Under the tail of a small quadcopter we need a spacer that the craft can land on. From the craft's centre, y toward the tail, two M3 screws with 1.65 mm button heads pass up through it at (±10, 86), then through a 2.5 mm floor plate into standoffs.

The plate's tail is 30 mm wide and ends at y = 91, with a shallow notch in the middle. Ties round the video transmitter cross the plate's underside as far back as y = 79.5. The nose stands with its screw heads 3.65 mm below the plate, and the craft should sit level. Loaded, it weighs about 2 kg. Ground is grass or gravel. Make 20,000 a year.

To sit level, the heads must end 3.65 mm below the plate. They are 1.65 mm high, so the spacer is 2 mm thick.

It carries about half of the craft's 20 N and some knocks, but the screws press it far harder: tightened to 0.5 N m, each clamps with about 0.5 / (0.2 × 0.003) = 830 N. Under a 5.7 mm head round a 3.2 mm hole, 17.5 mm², that is 48 MPa. Phenolic sheet bears well over 100 MPa flatwise, so routed from that the lip is light and good enough. The ties limit it in front: the lip begins at y = 81, 1.5 mm behind them. At the back it follows the plate's edge and notch to y = 91, so nothing overhangs.

That leaves 10 mm of length round each 3.2 mm hole. A waist 5.5 mm wide joins the two ends, so they go on as one piece and cannot turn on their screws.

The part in CadQuery (millimetres):

```python
"""Tail lip."""

import cadquery as cq

LIP_T = 2
M3_CLEAR = 3.2
TAIL_POST = (10, 86)
TAIL_HALF = [(15, 91, 5), (6, 91, 2), (4, 88.5, 2.2)]
TAIL_LIP_HALF = [(4, 83, 3), (6.5, 81, 2), (15, 81, 3)] + TAIL_HALF


def whole(half):
    """A symmetric outline from its +x half."""
    return half + [(-x, y, r) for x, y, r in reversed(half)]


def pair(place):
    return [(-place[0], place[1]), place]


half = TAIL_LIP_HALF
post = TAIL_POST
corners = whole(half)

plate = cq.Workplane("XY").polyline([(x, y) for x, y, r in corners]).close().extrude(LIP_T)
for x, y, r in corners:
    plate = plate.edges(cq.selectors.NearestToPointSelector((x, y, LIP_T / 2))).fillet(r)

result = (
    plate.faces(">Z")
    .workplane(origin=(0, 0, 0))
    .pushPoints(pair(post))
    .hole(M3_CLEAR)
)
```
